Under a wafer dryer a water trap catches chips of broken wafers, and its upper half joins three things. Measured from the axis of the horizontal waste pipe (PVC, 42.2 mm outside, 35 mm bore), which leaves to the rear, a vertical pipe of the same size comes in from above and ends at -75 mm, and a cup to be unscrewed by hand has its rim at -30 mm, an M85 x 2 thread 13 mm deep and, from -49 mm down, a smooth 80 mm bore. The part hangs on the vertical pipe with the cup and its water, about 1.3 kg in all, must let that pipe slide when released, passes about 8 L/min without leaking, and is needed 150 times a year.

Nearly every surface here is round about one axis, so I turn the head from PVC bar, then mill the side outlet and drill. PVC lets the waste pipe be cemented into its 14 mm deep socket.

Water stands up to the outlet's lower edge, at -17.5 mm, so the cup's joint lies below the water line. A nose of 79.8 mm reaches into the cup's smooth bore and carries an O-ring near its end, squeezed from 2.5 to 2.15 mm. The M85 thread lies above the ring, where chips and water do not reach it.

Inside, a 68 mm room surrounds the vertical pipe. That leaves 2,230 mm² for rising water: 133,000 / 2,230 = 60 mm/s at 8 L/min. Heavy chips stay below, though fine splinters may be carried along.

At the top a 42.3 mm bore, 30 mm long, guides the pipe. It has a groove for a second O-ring, and above that an M6 thread for a set screw that grips the pipe and releases it.

The model, in OpenSCAD:

```openscad
// Trap head. The down pipe dips through it, and the water that stands below the outlet shuts the drain's air out of the dryer.

$fn = 192;
eps = 0.01;

RELIEF = [82, 4];  // root and width of the groove behind a thread

WASTE_D = 42.2;
WASTE_WALL = 3.6;
// z from the waste pipe's axis
TRAP_D = 100;
TRAP_TOP = 58;
TRAP_ROOM_D = 68;
TRAP_ROOF = 28;
TRAP_OUTLET = 36;
TRAP_JOINT = -30;
TRAP_THREAD = [85, 16];
TRAP_NECK = 28;
TRAP_GROOVE = [3, 6.4];  // from the neck's end, for an O-ring 75 x 2.5, greased and squeezed 14%
TRAP_GROOVE_D = 75.7;
SLIP_GROOVE = [31, 34.4];
SLIP_GROOVE_D = 46.2;
SLIP_SCREW_Z = 42;
SUMP_BORE = 80;

thread = TRAP_THREAD[0];
length = TRAP_THREAD[1];
nose = SUMP_BORE - 0.2;
end = TRAP_JOINT - TRAP_NECK;
near = end + TRAP_GROOVE[0];
far = end + TRAP_GROOVE[1];

// Revolves a profile of [diameter, z] about z.
module turn(profile) {
    rotate_extrude()
        polygon([for (p = profile) [p[0] / 2, p[1]]]);
}

// The profile of a threaded end, from its tip to the relief at its shoulder z.
function stud(d, length, z) =
    let (root = RELIEF[0], wide = RELIEF[1])
    [
        [root, z - length],
        [d, z - length + (d - root) / 2],
        [d, z - wide],
        [root, z - wide],
        [root, z]
    ];

module head() {
    difference() {
        turn(concat(
            [
                [TRAP_ROOM_D, end],
                [nose - 2, end],
                [nose, end + 1],
                [nose, TRAP_JOINT - length]
            ],
            stud(thread, length, TRAP_JOINT),
            [
                [TRAP_D, TRAP_JOINT],
                [TRAP_D, TRAP_TOP - 10],
                [TRAP_D - 20, TRAP_TOP],
                [WASTE_D + 0.1, TRAP_TOP],
                [WASTE_D + 0.1, TRAP_ROOF],
                [TRAP_ROOM_D, TRAP_ROOF]
            ]
        ));

        turn([[TRAP_GROOVE_D, near], [SUMP_BORE, near], [SUMP_BORE, far], [TRAP_GROOVE_D, far]]);

        translate([0, 0, SLIP_GROOVE[0]])
            cylinder(d = SLIP_GROOVE_D, h = SLIP_GROOVE[1] - SLIP_GROOVE[0]);

        // M6 for the set screw that grips the down pipe; slackened, it lets the pipe slide
        translate([0, 0, SLIP_SCREW_Z])
            rotate([90, 0, 0])
                cylinder(d = 6, h = TRAP_D / 2 + eps);

        translate([0, TRAP_OUTLET, 0])
            rotate([-90, 0, 0])
                cylinder(d = WASTE_D + 0.1, h = TRAP_D / 2);

        rotate([-90, 0, 0])
            cylinder(d = WASTE_D - 2 * WASTE_WALL, h = TRAP_OUTLET + eps);
    }
}

head();
```
